- Joins the wet end of a motor-driven water pump to its motor, holds the front bearing, and alone stands on the base. Whole unit: 13.3 kg.
- Datum: front rim face and shaft axis; distances run toward the motor.
- Pump cover: its 158 mm flange lies on the datum. Its hollow back is 140.6 mm across, with the floor at -16 mm; behind it a 32 mm slinger turns at 10 to 12 mm. Three welds stand 1 mm proud there at 59 mm radius, one at the bottom. 10 bar acts over 155 mm diameter.
- A V-band with 20° flanks grips the rim, from 5.1 mm at 158 mm diameter.
- 6203 bearing at 24 to 36 mm, pulled forward by 330 N; 16 × 28 × 7 lip seal ahead of it.
- Motor frame: 110 mm bore, face at 42 mm; four M5 bolts on a 128 mm circle, at 45°.
- Base: seat 87 mm below the axis, centred at 30 mm; two M8 bolts 36 mm apart.
- Shaft-seal drips must drain. Hosed plant rooms.
- 20,000 a year.

Water pushes the cover back with π × 77.5² × 1 MPa = 19 kN, and the band returns that force through the rim. The cover's thin floor needs backing, so a 3.5 mm wide ring and six ribs reach forward to it. The ribs stand at 60° steps and miss the three welds. Their ends are turned to 140.4 mm, which centres the cover with 0.1 mm radial play.

This shape, with its cone, bearing hub and leg, suits a die casting in A380. The rim, spigot and bearing seats are then turned.

The bearing's forward pull lands on a solid shoulder; a circlip groove behind it only keeps the bearing home. The lip seal sits in a 28 mm bore ahead.

The leg is cored from its sole into a box with 3.5 mm walls, which resists rocking better than an open web. Metal is left round the two M8 holes, threaded 17.5 mm deep because aluminium threads are weak. A notch in the ring and a 6 mm hole at the bottom let seal drips out.

The part in CadQuery (millimetres):

```python
"""Bracket."""

from math import radians, tan
import cadquery as cq

AXIS_Z = 110
STOCK = 0.5  # on die-cast faces that are machined
CLAMP_X, RIM_X, RIM_R, SKIRT, FLANK = 174, 174, 79, 3.1, 20
COVER_X = 156
COVER_T = 2
SHOULDER_R = 72.3
BEARING_D = 40
BEARING_W = 12
FRONT_BEARING_X = 198
LIP_D = 28
LIP_DEPTH = 8
LIP_HOLE = 20
CLIP_D = 42.5
CLIP_W = 1.85
STATOR_D = 110
FRAME_X = 216
SHIELD_R = 58
SPIGOT_L = 3
BOLT_R = 64
BOLT_BOSS_X = 214
BOLT_TAP = (13, 16)
LEG_TAP = (17.5, 20)
LEG_X, LEG_L, LEG_W, LEG_Z, LEG_BOLTS = 204, 18, 71, 23, 36
SLOPE = tan(radians(FLANK))
RIM_HALF = CLAMP_X - RIM_X + COVER_T + SKIRT
SPIGOT_R = STATOR_D / 2 - 0.04


def section(*points, radius=0):
    """A half section of (radius, z) corners, revolved."""
    profile = cq.Sketch().polygon([*points, points[0]])
    if radius:
        profile = profile.vertices("not <X").fillet(radius)
    return cq.Workplane("XZ").placeSketch(profile).revolve(360, (0, 0, 0), (0, 1, 0))


def bracket_casting():
    back = FRAME_X - RIM_X + STOCK
    seat, lip, bore = FRONT_BEARING_X - RIM_X + STOCK, LIP_D / 2 - STOCK, BEARING_D / 2 - STOCK
    # six ribs centre the cover, and a ring backs it against the pressure
    ribs = (
        cq.Workplane("XY", origin=(0, 0, NOSE_Z - STOCK))
        .polarArray(59.2, 0, 360, 6)
        .rect(23 - 2, 3.5 - 2)
        .offset2D(1)
        .extrude(38, taper=-1)
        .union(section((46, NOSE_Z - STOCK), (49.5, NOSE_Z - STOCK), (50.1, 21), (45.4, 21)))
        # lets a leak through to the weep hole
        .cut(cq.Workplane("XZ", origin=(0, 0, NOSE_Z)).circle(5).extrude(52))
        .intersect(section((0, -20), (72, -20), (72, 6), (55, 21), (0, 21)))
    )
    # the leg is cored from the sole, so that it is a closed box
    cells = (
        cq.Sketch()
        .rect(LEG_W - 7, LEG_L - 7)
        .rarray(LEG_BOLTS, 1, 2, 1)
        .rect(14, LEG_L, mode="s")
        .reset()
        .vertices()
        .fillet(1.5)
        .reset()
        .rarray(LEG_BOLTS, 1, 2, 1)
        .circle(3.2)
        .reset()
    )
    pocket = (
        cq.Workplane(SOLE)
        .workplane(offset=STOCK)
        .placeSketch(cells)
        .extrude(-44, taper=1)
        .cut(cq.Workplane("XY").circle(SHIELD_R - 2).extrude(50, both=True))
    )
    leg = (
        cq.Workplane(SOLE)
        .workplane(offset=STOCK)
        .rect(LEG_W - 4, LEG_L - 4)
        .offset2D(2)
        .extrude(-45, taper=-1)
    )
    boss_face = cq.Workplane("XY", origin=(0, 0, BOLT_BOSS_X - RIM_X))
    bosses = boss_face.polarArray(BOLT_R - 4, 45, 360, 4).slot2D(8 + 10, 10).extrude(-31, taper=-1)
    boss_face = cq.Workplane("XY", origin=(0, 0, BOLT_BOSS_X - RIM_X))
    cores = boss_face.polarArray(BOLT_R, 45, 360, 4).circle(1.8).extrude(-10, taper=3)
    inside = section(
        (0, -3), (67.6, -3), (66.8, 7.5), (53, 20), (19, 20), (18.5, 14), (LIP_HOLE / 2, 14),
        (LIP_HOLE / 2 + 0.2, seat - LIP_DEPTH), (lip - 0.2, seat - LIP_DEPTH), (lip + 0.2, seat),
        (bore - 0.3, seat), (bore + 0.3, 41), (24, 41), (24.7, 24), (51.8, 24), (52.6, back + 5),
        (0, back + 5), radius=1,
    )
    cone = cq.Solid.makeCone(3.8, 2.3, 29)
    cones = (
        cq.Workplane("XY", origin=(0, 0, 6))
        .polarArray(BOLT_R - 7, 45, 360, 4)
        .eachpoint(lambda loc: cone.moved(loc), True)
    )
    return (
        section(
            (0, -STOCK), (RIM_R + 0.6, -STOCK), (RIM_R + 0.4, RIM_T - 0.4 * SLOPE),
            (RIM_R - 4.5, RIM_T + 4.5 * SLOPE), (SHIELD_R + 0.5, 21.5), (SHIELD_R, back),
            (SPIGOT_R + 0.6, back), (SPIGOT_R + 0.4, back + SPIGOT_L), (0, back + SPIGOT_L),
        )
        .union(leg)
        .cut(pocket)
        .union(bosses)
        .cut(cores)
        .cut(inside)
        .cut(cones)
        .union(ribs)
    )


SOLE = cq.Plane((0, LEG_Z - AXIS_Z, LEG_X - RIM_X), (1, 0, 0), (0, -1, 0))
NOSE_Z, RIM_T, WEEP_Z = COVER_X + COVER_T - RIM_X, CLAMP_X + RIM_HALF - RIM_X, 12
COVER_SEAT = SHOULDER_R - COVER_T - 0.1
BRACKET_FRONT = [(COVER_SEAT - 4, NOSE_Z), (COVER_SEAT, NOSE_Z + 4), (COVER_SEAT, 0), (RIM_R, 0), (RIM_R, RIM_T + 1)]


def bearing_bores(shoulder, way):
    """The seats of a lip seal and its bearing; both come from the side way, and stop on a shoulder."""
    floor, mouth = shoulder - LIP_DEPTH * way, shoulder + 20 * way
    return section((0, floor), (LIP_D / 2, floor), (LIP_D / 2, shoulder), (BEARING_D / 2, shoulder), (BEARING_D / 2, mouth), (0, mouth))


def spigot_cut(face, way):
    tip = face + SPIGOT_L * way
    return section((50, tip), (SPIGOT_R, tip), (SPIGOT_R, face), (75, face), (75, tip + way), (50, tip + way))


seat = FRONT_BEARING_X - RIM_X
bracket = (
    bracket_casting()
    .cut(cq.Workplane(SOLE).rect(2 * LEG_W, 3 * LEG_L).extrude(10))
    .cut(section((40, NOSE_Z - 1), (40, NOSE_Z), *BRACKET_FRONT, (85, RIM_T + 1), (85, NOSE_Z - 1)))
    .cut(spigot_cut(FRAME_X - RIM_X, 1))
    .cut(bearing_bores(seat, 1))
    .cut(cq.Workplane("XY", origin=(0, 0, seat + BEARING_W)).circle(CLIP_D / 2).extrude(CLIP_W))
)
bracket = (
    bracket.copyWorkplane(cq.Workplane("XY", origin=(0, 0, BOLT_BOSS_X - RIM_X)))
    .polarArray(BOLT_R, 45, 360, 4)
    .cboreHole(4.2, 5, *BOLT_TAP)
)
bracket = (
    bracket.copyWorkplane(cq.Workplane(SOLE))
    .rarray(LEG_BOLTS, 1, 2, 1)
    .hole(8, LEG_TAP[0])
)
# drains a leaking seal
bracket = bracket.cut(cq.Workplane("XZ", origin=(0, -68, WEEP_Z)).circle(3).extrude(10, both=True))

result = bracket
```
